A camera drone needs a light plate over its electronics bay to carry the camera deck on six soft dampers, 300 a year. From the aircraft's centre, with y toward the tail, the dampers sit at (±35.5, -74), (±71, -22) and (±55.5, 32); each is 22 mm across, has a 10.3 mm neck that the plate must grip, and presses with about 20 N. M3 screws join the plate to standoffs at (±44.3, -92.5), (±24.5, ±47) and (±38, ±23) and to the nose cage at (±13.8, -92), a tail plate on top is screwed down at (±7, 20) and needs a 25 × 14 mm hatch kept open at y = 43.5, antenna holders hang on 2.2 mm screws at (±29, -59) and (±37, -44), and propellers sweep 101.5 mm round (±141.4, ±141.4).

With only 20 N at a damper, low mass counts for more than strength, so the plate is 3 mm phenolic laminate, half as dense as aluminium, routed from sheet.

Each damper gets a round lobe of 12.7 mm radius, which carries the whole 22 mm pad, and a 10 mm hole that squeezes the neck by 0.3 mm. The middle lobes reach out furthest: 20 N at 25 mm from the body's edge, on a section about 24 mm wide, gives 6 × 500 / (24 × 3²) = 14 MPa, which the laminate bears easily.

Between the lobes the outline draws in to save mass and to keep out of the propellers; the front standoff lobes come nearest, at 3 mm. A notch 27 mm wide at the rear keeps the hatch open. Holes of 4.2 mm take press nuts for the tail plate's screws. Four more 3.2 mm holes lie in the nose.

CAD program (build123d, mm):

```python
"""Top plate."""

import math
from build123d import *

PLATE = 3
M3_CLEAR = 3.2
PRESS_HOLE = 4.2
TAPPING_CLEAR = 2.4
FRONT_POST = (44.3, -92.5)
END_POST = (24.5, 47)
SIDE_POST = (38, 23)
TAIL_SCREW = (7, 20)
NOSE_HOLES = [(12, -80), (-12, -80), (0, -67), (0, -87)]
HATCH_W, HATCH_L, HATCH_Y = 25, 14, 43.5
TAB_SCREWS = [(29, -59), (37, -44)]
CHEEK_SCREW_X = 13.8
CHEEK_TOP_Y = -92
DAMPERS = [(35.5, -74), (71, -22), (55.5, 32)]
DAMPER_NECK = 10
TOP_LOBE = 12.7


def lobe(centre, r):
    """A node of an outline that runs round a centre."""
    return (*centre, -r)


def outline(nodes):
    """A face inside nodes that run anticlockwise: corners (x, y, fillet radius) and lobes, joined by tangents."""
    centres, radii = [Vector(n[0], n[1]) for n in nodes], [max(-n[2], 0) for n in nodes]
    ways = []
    for k, centre in enumerate(centres):
        span = centres[(k + 1) % len(nodes)] - centre
        lean = math.asin((radii[k] - radii[(k + 1) % len(nodes)]) / span.length)
        ways.append(span.normalized().rotate(Axis.Z, math.degrees(lean)))
    turns = []
    for k, (centre, node) in enumerate(zip(centres, nodes)):
        a, b, r = ways[k - 1], ways[k], node[2]
        turn = math.degrees(math.atan2(a.cross(b).Z, a.dot(b)))
        if r < 0:
            turns.append([centre - a.rotate(Axis.Z, t - 90) * r for t in (0, turn % 360 / 2, turn % 360)])
        else:
            half = math.radians(abs(turn)) / 2
            reach, sag = r * math.tan(half), r / math.cos(half) - r
            turns.append([centre - a * reach, centre + (b - a).normalized() * sag, centre + b * reach])
    edges = []
    for before, (start, middle, end) in zip(turns[-1:] + turns, turns):
        edges.append(Edge.make_line(before[2], start))
        if (end - start).length > 1e-6:
            edges.append(Edge.make_three_point_arc(start, middle, end))
    return Face(Wire(edges))


def both_sides(half):
    """The nodes of the +x half, from nose to tail, and their twins."""
    return half + [(-n[0], *n[1:]) for n in reversed(half)]


def pair(*points):
    return [(s * p[0], *p[1:]) for p in points for s in (1, -1)]


def four(point):
    return pair((point[0], -point[1]), point)


CHEEK_TOP = (CHEEK_SCREW_X, CHEEK_TOP_Y)


def top_plate_sketch():
    front, middle, rear = (lobe(at, TOP_LOBE) for at in DAMPERS)
    return outline(both_sides([(5, -90, 3), lobe(CHEEK_TOP, 4.6), (18.4, -64, 2), (22.8, -64, 2), front, (40.5, -87, 2), lobe(FRONT_POST, 4.2),
                               (48.5, -71, 10), (45, -56, 10), (45, -28, 5), middle, (46, -4, 6), (46, 18, 6), rear, (30, 52, 8),
                               (HATCH_W / 2 + 1, 52, 2), (HATCH_W / 2 + 1, HATCH_Y - HATCH_L / 2 - 1, 3)]))


with BuildPart() as plate:
    extrude(top_plate_sketch(), PLATE)
    with Locations(*pair(*DAMPERS)):
        Hole(DAMPER_NECK / 2)
    with Locations(*pair(FRONT_POST, CHEEK_TOP), *four(END_POST), *four(SIDE_POST), *NOSE_HOLES):
        Hole(M3_CLEAR / 2)
    with Locations(*pair(*TAB_SCREWS)):
        Hole(TAPPING_CLEAR / 2)
    with Locations(*pair(TAIL_SCREW)):
        Hole(PRESS_HOLE / 2)

result = plate.part
```
